- Foot of a welded tilt bracket: it joins a hydraulic rotator to the plates that hang from a tilt pin.
- Datum: the rotator's axis; x points across the tilt pin, y along it.
- Rotator: a flat top 240 mm in diameter with four M16 threads on a 208 mm circle at 45 degrees, and a neck 120 mm in diameter that rises through this part.
- A valve on the rotator's top takes x = 63 to 106 and y = ±36.
- Welded on top: two ears, y = 74 to 94 each side, x = ±55; two lever plates, y = 24 to 44, x = -140 to -64, with a cross plate between them, x = -140 to -132.
- Welded below: a brake web, x = 124 to 149, y = ±56.
- Valve blocks hang on the ears' outer faces and reach down beside this part.
- Moment about y: up to 18.6 kNm.
- 100 a year, used outdoors.

Six plates are welded to this one, and afterwards it must sit flat on a machined rotator. It is laser-cut from 16 mm S355. After welding, a round seat 242 mm across is faced 1 mm deep into its underside, and the bolt holes are machined in the same setting.

The outline covers the rotator's round top except at the sides, and runs out with straight, tapering edges at both ends, to x = -148 under the levers and x = 156 over the brake web, so each has room for a weld. The sides are cut straight at y = ±94, flush with the ears, because the valve blocks hang there. That leaves no ledge for a fillet weld outside the ears, and one on the inside alone would be bent open at its root. So the ears' designer is asked for a 10 mm bevel at 45 degrees along the outer edge of each ear's foot. This plate's edge stays square beneath it, and the groove between them is filled and ground flush for the valve blocks; a fillet weld runs along the inside. The welds across the ears' ends have a leg of 4 mm at most, because the corners of the bolt heads pass 4.7 mm from the ears, and a thicker weld would keep the bolts from seating. With a throat of 2.8 mm these end welds only seal the joint, and aren't counted on for strength.

The 121 mm hole fits round the neck with 0.5 mm a side and centres the bracket. It runs into a slot 76 mm wide that reaches x = 109 and clears the valve.

Four 17.5 mm holes take M16 bolts. At 18.6 kNm, two of them share 18,600 / 0.147 = 127 kN, or 63 kN each.

CAD program (build123d, mm):

```python
"""Bracket base."""

import math
from itertools import groupby
from typing import NamedTuple
from build123d import *

def sin(degrees):
    return math.sin(math.radians(degrees))


def cos(degrees):
    return math.cos(math.radians(degrees))


def tan(degrees):
    return math.tan(math.radians(degrees))


def polar(r, degrees):
    return r * cos(degrees), r * sin(degrees)


class Thread(NamedTuple):
    d: float
    pitch: float

    @property
    def core(self):
        return round((self.d - self.pitch) * 20) / 20


class Drilling(NamedTuple):
    kind: str  # plain, fit (H7, with a lead-in), flat (flat floor), sink (90 degrees) or tap
    at: tuple
    d: float
    depth: float
    way: tuple = (0, 0, -1)
    blind: bool = False
    pitch: float = 0
    lead: float = 90  # included angle of a fit's lead-in


PZ = (0, 0, 1)
LEAD_IN = 0.5
DRILL_POINT = 0.5 / tan(70)  # of the diameter
RUN_OUT = 2  # pitches of drilled hole under a blind thread
SHIM_T = 2  # shim rings DIN 988 take up what plate and weld leave of a gap; the fitter picks them to leave 1 of play


def circle_of(r, count, first=0):
    return [polar(r, first + k * 360 / count) for k in range(count)]


HEAD_GAP, SIDE_T, DOUBLER_T = 98, 12, 8
HEAD_Y = HEAD_GAP / 2 + SIDE_T
LEG_Y = HEAD_Y + DOUBLER_T
TILT_COLLAR_T = 2.5
MOTOR_D = 240
NECK_D = 120
BASE_SCREWS = circle_of(104, 4, 45)  # their heads pass 4.7 from the ears' ends, where the welds have a leg of 4 at most
RELIEF_VALVE_X = (63, 106)
RELIEF_VALVE_W = 72
BASE_T, BASE_SEAT = 16, 1  # the rotator's seat is faced that deep after welding
BASE_OUTLINE = [(146, 52, 10), (0, 0, MOTOR_D / 2), (-138, 48, 10), (-138, -48, 10), (0, 0, MOTOR_D / 2), (146, -52, 10)]
BASE_BORES = [Drilling("plain", (x, y, 0), 17.5, BASE_T, PZ) for x, y in BASE_SCREWS]
NECK_PLAY = 1
EAR_T, EAR_Y = 20, LEG_Y + TILT_COLLAR_T + SHIM_T + 0.5
STANDING, HANGING = (Align.CENTER, Align.CENTER, Align.MIN), (Align.CENTER, Align.CENTER, Align.MAX)


def outline(rounds):
    """A sketch bounded by the circles (x, y, r) and their common tangents."""
    tangents = []
    for (x0, y0, r0), (x1, y1, r1) in zip(rounds, [*rounds[1:], rounds[0]]):
        out = math.degrees(math.atan2(y1 - y0, x1 - x0) - math.acos((r0 - r1) / math.hypot(x1 - x0, y1 - y0)))
        tangents.append((Vector(x0, y0) + polar(r0, out), Vector(x1, y1) + polar(r1, out)))
    with BuildSketch(mode=Mode.PRIVATE) as sketch:
        with BuildLine():
            for (start, end), (onward, _) in zip(tangents, [*tangents[1:], tangents[0]]):
                Line(start, end)
                if (onward - end).length > 1e-6:
                    TangentArc(end, onward, tangent=end - start)
        make_face()
    return sketch.sketch


def drill(drillings):
    """Cuts a table of holes into the piece being built."""
    for hole, pattern in groupby(drillings, lambda each: each._replace(at=None, way=None)):
        r = hole.d / 2
        with Locations(*[Plane(each.at, z_dir=-Vector(each.way)) for each in pattern]):
            if hole.kind == "sink":
                Cone(r - hole.depth, r, hole.depth, align=HANGING, mode=Mode.SUBTRACT)
                continue
            Cylinder(r, hole.depth, align=HANGING, mode=Mode.SUBTRACT)
            if hole.kind == "fit":
                Cone(r - LEAD_IN, r + LEAD_IN, 2 * LEAD_IN / tan(hole.lead / 2), align=HANGING, mode=Mode.SUBTRACT)
            if hole.kind == "plain" and hole.blind:
                with Locations((0, 0, -hole.depth)):
                    Cone(0, r, DRILL_POINT * hole.d, align=HANGING, mode=Mode.SUBTRACT)
            if hole.kind == "tap" and hole.blind:
                Cylinder(Thread(hole.d, hole.pitch).core / 2, hole.depth + RUN_OUT * hole.pitch, align=HANGING, mode=Mode.SUBTRACT)


BASE_SEAT_R = MOTOR_D / 2 + 1


def base_sketch():
    with BuildSketch(mode=Mode.PRIVATE) as sketch:
        add(outline(BASE_OUTLINE))
        Rectangle(2 * MOTOR_D, 2 * (EAR_Y + EAR_T), mode=Mode.INTERSECT)  # the valve blocks hang past it
        Circle((NECK_D + NECK_PLAY) / 2, mode=Mode.SUBTRACT)  # pilots on the rotator's neck
        RectangleRounded(RELIEF_VALVE_X[1] + 3, RELIEF_VALVE_W + 4, 4, align=(Align.MIN, Align.CENTER), mode=Mode.SUBTRACT)
    return sketch.sketch


with BuildPart() as base:
    extrude(base_sketch(), BASE_T)
    Cylinder(BASE_SEAT_R, BASE_SEAT, align=STANDING, mode=Mode.SUBTRACT)
    drill(BASE_BORES)

result = base.part
```
